- Keeps a balancer's top hook from leaving the closed eye it hangs in.
- Datum: the latch's pivot; "along" runs toward the hook's tip, "inward" into the hook's throat, in mm.
- Pivot: 4 mm rivet with 18.4 between its heads. Hook boss and spacer on it are 15.5 wide together.
- Hook tip: inner face 7.5 outward of the pivot, from 26 to 33 along. The shut latch rests on it.
- Hook neck: 13 thick; its inner edge is 6.5 inward at 11 along and 10.4 inward at 19.
- Eye: 10 mm round bar, centred 37.8 along and 2.6 inward when loaded. The latch swings 38° inward to admit it, then must shut past it.
- A torsion spring round the spacer shuts the latch with about 60 N mm.
- The hanging load stays on the hook; the latch only meets an eye that is pushed toward the opening.
- Worked by a finger from a ladder. 20,000 a year.

The latch must open inward only and must not slip sideways off the tip. A channel bent from 1 mm DC01 does both: its web closes the opening and its two cheeks straddle the hook. It is stamped and bent, then painted.

- The web's outer face lies 7.5 from the pivot and reaches 31 along. It overlaps the tip by about 5 mm, so an eye that pushes outward presses the latch onto solid steel.
- The channel is 18 wide outside and 16 inside. That takes the 15.5 pivot stack with little play and passes the 13 mm neck.
- The cheeks widen away from the pivot and overlap the neck by about 3 mm when shut. The neck then guides the latch if it is knocked from the side.
- The cheeks' full depth ends at 26 along, below the eye's bar. The web's end swings on a radius of 31.9 and clears a loaded 10 mm bar, which begins at 32.9, by about 1 mm. A web that reached 32 along would swing on 32.9 and have no room to spare: with paint and the rivet's play, the latch could catch on the bar and stay open. That it shuts past a loaded eye has to be tested.
- The bends have an inside radius of one thickness, and the rivet holes are 4.2 for free turning.

The part in CadQuery (millimetres):

```python
"""Latch. A channel: the web's outer face lies on z = 0 and runs along x; z points inward, and the pivot is at x = 0, z = 7.5."""

import cadquery as cq

LATCH_RIVET_D = 4
LATCH_T = 1
LATCH_W = 18
LATCH_L = 31  # the web's end swings clear of a loaded eye's bar
LATCH_PIVOT_H = 7.5
LATCH_CHEEK = [(LATCH_L, 3, 1), (26, 11, 15), (26, 24, 3), (-8, 9, 5), (-3, 2.5, 1)]  # along, high, corner radius


def rounded(corners):
    """A polygon from (x, y) or (x, y, corner radius)."""
    points = [c[:2] for c in corners]
    outline = cq.Sketch().polygon([*points, points[0]])
    for x, y, r in [c for c in corners if len(c) == 3]:
        outline = outline.reset().vertices(cq.selectors.NearestToPointSelector((x, y, 0))).fillet(r)
    return outline.reset()


half, bend = LATCH_W / 2, 2 * LATCH_T

inside = (
    cq.Workplane("XY", origin=(-10, 0, LATCH_T))
    .box(LATCH_L + 10, LATCH_W - 2 * LATCH_T, 40, centered=(False, True, False))
    .faces("<Z")
    .edges("|X")
    .fillet(bend - LATCH_T)
)
cheek = (
    cq.Workplane("XZ")
    .placeSketch(rounded([(LATCH_CHEEK[-1][0], 0), (LATCH_L, 0), *LATCH_CHEEK]))
    .extrude(half, both=True)
)
rivet_hole = (
    cq.Workplane("XZ", origin=(0, 0, LATCH_PIVOT_H))
    .circle(LATCH_RIVET_D / 2 + 0.1)
    .extrude(half, both=True)
)

latch = (
    cq.Workplane("XY", origin=(-10, 0, 0))
    .box(LATCH_L + 10, LATCH_W, 40, centered=(False, True, False))
    .faces("<Z")
    .edges("|X")
    .fillet(bend)
    .cut(inside)
    .intersect(cheek)
    .cut(rivet_hole)
)

result = latch
```
